Students teach a robot arm to follow lines. We need the plate that carries those lines: a square, a hexagon and a circle, each about 50 mm across, and one long path that crosses itself. The tool tip should feel when it leaves a line.

The plate also holds an upright pointer, 8 mm across with an M4 thread 9.5 deep in its foot, clear of every line. The arm's tool point is taught on it.

The plate rests on four pillars, 15 mm across, at the corners of a 119 x 226 rectangle centred on the datum. Each has an M5 thread 12 deep, and there are 74 mm free underneath. Another module ends at y = -129, where y runs along the longer side. A student may lean on the middle with 100 N. Make 100 a year.

The lines have to outlast years of tool tips, so they are engraved, not printed. The plate is 8 mm 6061-T6, laser-cut to 148 x 246.

The grooves are 1.5 wide and 0.4 deep, enough for a tip to feel the edge. Square, hexagon and circle, each 48 across, stand in a row on one side. A figure of eight, 192 long over its centre line, fills the other.

The pointer stands between them at (20, 0). Its screw comes up from below through a plain 4.5 mm hole.

The pillar screws sit in counterbores 5.4 deep, so no head stands in the tool's way. With 100 N in the middle of the 226 mm span, the section through pointer hole and grooves sees 5,650 / 1,380 = 4 MPa.

CAD program (FreeCAD, mm):

```python
"""Tracing plate."""

import math

import FreeCAD as App
import Part
from FreeCAD import Vector

CLEAR = {2: 2.4, 2.5: 2.9, 3: 3.4, 4: 4.5, 5: 5.5, 6: 6.6}  # ISO 273 medium
CAP_HEAD = {2: 3.8, 2.5: 4.5, 3: 5.5, 4: 7, 5: 8.5, 6: 10}  # ISO 4762
TRACING = (148, 246, 8)
TRACING_LEGS = (119, 226)
FIGURE, FIGURES_X, FIGURES_PITCH, EIGHT_X, EIGHT_PITCH, GROOVE = 48, -27, 77, 41, 146, (1.5, 0.4)
POINTER_X = 20


def drill(d, depth, at):
    return Part.makeCylinder(d / 2, depth, at - Vector(0, 0, depth))


def counterbore(m, depth, at):
    return drill(CLEAR[m], depth, at).fuse(drill(CAP_HEAD[m] + 1, m + 0.4, at))


def corners(length, width, at=(0, 0)):
    return [(at[0] + x * length / 2, at[1] + y * width / 2) for x in (-1, 1) for y in (-1, 1)]


def tracing_figures():
    """Centre lines of the grooves that the arm follows: square, hexagon, circle, and a figure of eight."""
    a, b, c, d = [Vector(x, y, 0) for x, y in corners(FIGURE, FIGURE, (FIGURES_X, FIGURES_PITCH))]
    square = Part.makePolygon([a, c, d, b, a])
    corner_radius = FIGURE / 2 / math.cos(math.pi / 6)
    points = []
    for i in range(6):
        angle = math.radians(30 + 60 * i)
        points.append(Vector(FIGURES_X + corner_radius * math.cos(angle), corner_radius * math.sin(angle), 0))
    hexagon = Part.makePolygon(points + [points[0]])
    circle = Part.Wire([Part.makeCircle(FIGURE / 2, Vector(FIGURES_X, -FIGURES_PITCH, 0))])
    radius = FIGURE / 2 - 1
    lean = math.asin(2 * radius / EIGHT_PITCH)
    x, y = radius * math.cos(lean), EIGHT_PITCH / 2 - radius * math.sin(lean)
    loops = []
    for s in (-1, 1):
        start = Vector(EIGHT_X - s * x, s * y, 0)
        middle = Vector(EIGHT_X, 0, 0)
        end = Vector(EIGHT_X + s * x, s * y, 0)
        far = Vector(EIGHT_X, s * (EIGHT_PITCH / 2 + radius), 0)
        loops.append(Part.Wire([
            Part.LineSegment(start, middle).toShape(),
            Part.LineSegment(middle, end).toShape(),
            Part.Arc(end, far, start).toShape(),
        ]))
    return [square, hexagon, circle] + loops


plate = Part.makeBox(*TRACING, Vector(-TRACING[0] / 2, -TRACING[1] / 2, 0))
plate = plate.makeFillet(1.5, [e for e in plate.Edges if abs(e.Length - TRACING[2]) < 1e-6])

for line in tracing_figures():
    face = Part.Face(line)
    outer = face.makeOffset2D(GROOVE[0] / 2).extrude(Vector(0, 0, GROOVE[1]))
    inner = face.makeOffset2D(-GROOVE[0] / 2).extrude(Vector(0, 0, GROOVE[1]))
    groove = outer.cut(inner)
    groove.translate(Vector(0, 0, TRACING[2] - GROOVE[1]))
    plate = plate.cut(groove)

for x, y in corners(*TRACING_LEGS):
    plate = plate.cut(counterbore(5, TRACING[2], Vector(x, y, TRACING[2])))
plate = plate.cut(drill(CLEAR[4], TRACING[2], Vector(POINTER_X, 0, TRACING[2])))

result = plate.removeSplitter()
Part.show(result)
```
